Half the skin of a robot's forearm, meeting the other half at the mid-plane; 50 a year. Lengths run from the elbow axis, depths from the mid-plane.

The frame with its screw heads is 82.4 mm wide at the mid-plane and 79 mm at 35 mm depth, where heads reach 36.7 mm. A 64 mm round elbow hub leaves through one side. The wrist's round cap begins at 337.5 mm. Three M3 pillars stand on the centre line, 104 mm behind the elbow axis and 96 and 253 mm ahead of it, and end 38 mm deep. Behind the elbow sits a 56.4 mm square motor, its axis across the arm, 164 mm back and 29.5 mm deep. It reaches 65 mm from the centre line on the hub's side, and its plug 66.7 mm deep. On the other side a frame plate stands 39 mm out, 61 mm deep and 197 mm back. The upper arm swings past 78 mm from the centre line on the hub's side. The other half's motor housing is like this one, turned half round about the arm's length, and overhangs by 26 mm on the side away from the hub. Expect dust, splashes and knocks.

Fifty covers do not pay for a mould, so this is vacuum-formed from ABS with 2 mm walls and 2.6° of draft, then trimmed.

A channel 88 mm wide and 40 mm deep follows the frame to 336 mm, 1.5 mm short of the wrist's cap. A deeper box covers the motor. It reaches 71 mm out on the hub's side, which leaves 7 mm to the passing upper arm, and only 45 mm on the other, where there is just the plate. It is 76 mm deep, so the plug has 7 mm to spare.

The other half's motor box sticks out where this one is narrow. A flat flange at the seam closes that step against dust. A round notch of 65.5 mm clears the hub by 0.75 mm. Each half stops 0.6 mm short of the mid-plane, so trimming errors do not hold it off its pillars. That leaves a slit of 1.2 mm all along the seam, flange included, which would let in dust and splashes. So waterproof adhesive tape, 19 mm wide, covers the seam from outside once both halves are screwed on. It grips 8.9 mm of each half, and folds round the flange's 2 mm edge onto its face. To take a half off, the tape is slit, and new tape goes on afterwards. Three M3 screws on the centre line hold the cover to pillars from the frame.

The model, in CadQuery:

```python
"""Forearm cover bottom."""

import math
import cadquery as cq

CLEAR = {3: 3.4, 4: 4.5, 5: 5.5, 6: 6.6, 8: 9}
ELBOW_FLANGE = 64
WEB_T = 12
WEB_BARS = (96, 173, 253)
WEB_END = 336
TIE_X = -104
FORE_POSTS = (TIE_X, WEB_BARS[0], WEB_BARS[2])
FORE_POST_L = 32
WALL = 2
DRAFT = 2.6
SLOPE = math.tan(math.radians(DRAFT))
FORE_NOTCH, FORE_NOTCH_DEEP = ELBOW_FLANGE + 1.5, 7
FORE_HALF, FORE_TOP, FORE_EDGE, FORE_SEAM = 44, WEB_T / 2 + FORE_POST_L + WALL, 6, 0.6  # tape covers the slit between the halves
BUMP_X, BUMP_Z, BUMP_TOP, BUMP_CORNER = (-206, -118), (-71, 45), 76, 8


def channel(half, foot, top, edge, inset, past):
    """A drafted channel: half wide at its foot."""
    low, high = half - inset + SLOPE * past, half - inset - SLOPE * (top - inset - foot)
    start = BUMP_X[1] - 20
    return (
        cq.Workplane("YZ", origin=(start, 0, 0))
        .polyline([(-low, foot - past), (low, foot - past), (high, top - inset), (-high, top - inset)])
        .close()
        .extrude(WEB_END + past - start)
        .edges("|X")
        .edges(">Z")
        .fillet(edge - inset)
    )


def forearm_shape(inset=0, past=0):
    """One half of the forearm's skin, z away from the seam and y across: a channel, and a bump over one stepper."""
    grow = SLOPE * past - inset
    outline = (
        cq.Sketch()
        .rect(BUMP_X[1] - BUMP_X[0] + 2 * grow, BUMP_Z[1] - BUMP_Z[0] + 2 * grow)
        .vertices()
        .fillet(BUMP_CORNER + 2 + grow)
    )
    bump = (
        cq.Workplane("XY", origin=(sum(BUMP_X) / 2, sum(BUMP_Z) / 2, FORE_SEAM - past))
        .placeSketch(outline)
        .extrude(BUMP_TOP - inset - FORE_SEAM + past, taper=DRAFT)
        .faces(">Z")
        .edges()
        .fillet(FORE_EDGE - inset)
    )
    return channel(FORE_HALF, FORE_SEAM, FORE_TOP, FORE_EDGE, inset, past).union(bump)


flange_y = (BUMP_Z[1] - 20, -BUMP_Z[0])
flange = (
    cq.Workplane("XY", origin=(sum(BUMP_X) / 2, sum(flange_y) / 2, FORE_SEAM))
    .rect(BUMP_X[1] - BUMP_X[0], flange_y[1] - flange_y[0])
    .extrude(WALL)
    .edges("|Z")
    .edges(">Y")
    .fillet(BUMP_CORNER + 2)
)

elbow_notch = (
    cq.Workplane("XZ", origin=(0, -(FORE_HALF + 1), 0))
    .circle(FORE_NOTCH / 2)
    .extrude(-FORE_NOTCH_DEEP)
)

post_holes = (
    cq.Workplane("XY", origin=(0, 0, FORE_TOP))
    .pushPoints([(x, 0) for x in FORE_POSTS])
    .circle(CLEAR[3] / 2)
    .extrude(-WALL)
)

result = (
    forearm_shape()
    .union(flange)
    .cut(forearm_shape(WALL, 1))
    .cut(elbow_notch)
    .cut(post_holes)
)
```
